An encoder strip tells a food printer where its carriage is, and it only reads well when taut. The strip is clear film, 6 mm high and 0.2 thick, standing on edge and fixed at its far end. Near its other end it has an opening 2 mm long and 2.2 high, centred 11 mm above the flat top of a plastic block. That block has a pilot hole for a 2.2 mm tapping screw, 7.75 mm behind the opening's pulling edge and 3.5 mm to one side of the strip. The part must hook the strip there and pull it with about 3 N, while the film's length changes a little with warmth. One goes in each printer, 100 a year; the air is damp and sugary.

A leaf can be both hook and spring, with no separate coil to lose. I cut it by laser from 0.25 mm spring strip in 301 stainless, which won't rust here, and bend it once.

The foot is 12 long with a 2.5 mm hole for the screw. The upright, 6 wide and 12 high, carries a finger at its top, 4 long and 2 high. The finger reaches sideways through the strip's opening with 0.1 mm to spare above and below.

With the pull 11 mm up, the upright alone gives 3 x 190,000 x 0.0078 / 11³ = 3.3 N per millimetre, or 0.30 mm per newton. The screw's head holds the foot only from 6 mm behind the upright, and the foot lifts a little between: 11² x 6 / (4 x 190,000 x 0.0078) = 0.12 mm per newton. The strip also pulls 3.5 mm to one side and twists the upright: 3.5² x 11 / (73,000 x 0.031) = 0.06 mm per newton. Together that makes 0.48 mm per newton, or 2.1 N per millimetre. For 3 N it must flex 1.4 mm, so it is bent that far past square and stands upright once hooked. The stress is then about 530 MPa, which spring-hard 301 takes. A change of 0.1 mm in the strip alters the pull by only 7%.

The part in build123d (millimetres):

```python
"""Strip spring. A leaf whose finger hooks the encoder strip and keeps it taut."""

from build123d import *

CLEAR = {2.2: 2.5, 2.5: 2.9, 2.9: 3.2, 3: 3.4, 4: 4.5, 5: 5.5}  # clearance holes
ROD_Z = 158
BLOCK_H = 11
STRIP_Z = 180
LEAF_T = 0.25
LEAF_W = 6
LEAF_FOOT = 12
LEAF_BEND = 1.2
LEAF_SCREW = 8
LEAF_FINGER = (4, 2)
ADD, CUT = Mode.ADD, Mode.SUBTRACT
Z = Vector(0, 0, 1)


def block(x, y, z, mode=ADD):
    """A box between the limits x, y and z."""
    with Locations((sum(x) / 2, sum(y) / 2, sum(z) / 2)):
        Box(abs(x[1] - x[0]), abs(y[1] - y[0]), abs(z[1] - z[0]), mode=mode)


def peg(at, way, d, length, mode=ADD):
    """A cylinder from a point along a direction."""
    with Locations(Plane(at, z_dir=way)):
        Cylinder(d / 2, length, align=(Align.CENTER, Align.CENTER, Align.MIN), mode=mode)


def folded(plane, path, t, r, length):
    """Sheet of thickness t along a path of outer corners, the metal to its left, with inner radius r."""
    points = [Vector(p) for p in path]
    left = [Z.cross((b - a).normalized()) for a, b in zip(points, points[1:])]
    inside = [p + (a + b) * t / (1 + a.dot(b)) for p, a, b in zip(points, left[:1] + left, left + left[-1:])]
    with BuildSketch(plane) as section:
        Polygon(*[(p.X, p.Y) for p in points + inside[::-1]], align=None)
        for corners, radius in ((points[1:-1], r + t), (inside[1:-1], r)):
            fillet([v for v in section.vertices() if any((Vector(v) - p).length < 1e-6 for p in corners)], radius)
    extrude(section.sketch, length, dir=plane.z_dir)


STRIP_DZ = STRIP_Z - ROD_Z
LEAF_H = STRIP_DZ - BLOCK_H + LEAF_FINGER[1] / 2

with BuildPart() as leaf:
    folded(Plane.YZ.offset(-LEAF_W / 2), [(-LEAF_FOOT, 0), (0, 0), (0, LEAF_H)], LEAF_T, LEAF_BEND, LEAF_W)
    block((LEAF_W / 2, LEAF_W / 2 + LEAF_FINGER[0]), (-LEAF_T, 0), (LEAF_H - LEAF_FINGER[1], LEAF_H))
    peg((0, -LEAF_SCREW, 0), Z, CLEAR[2.2], LEAF_T, CUT)

result = leaf.part
```
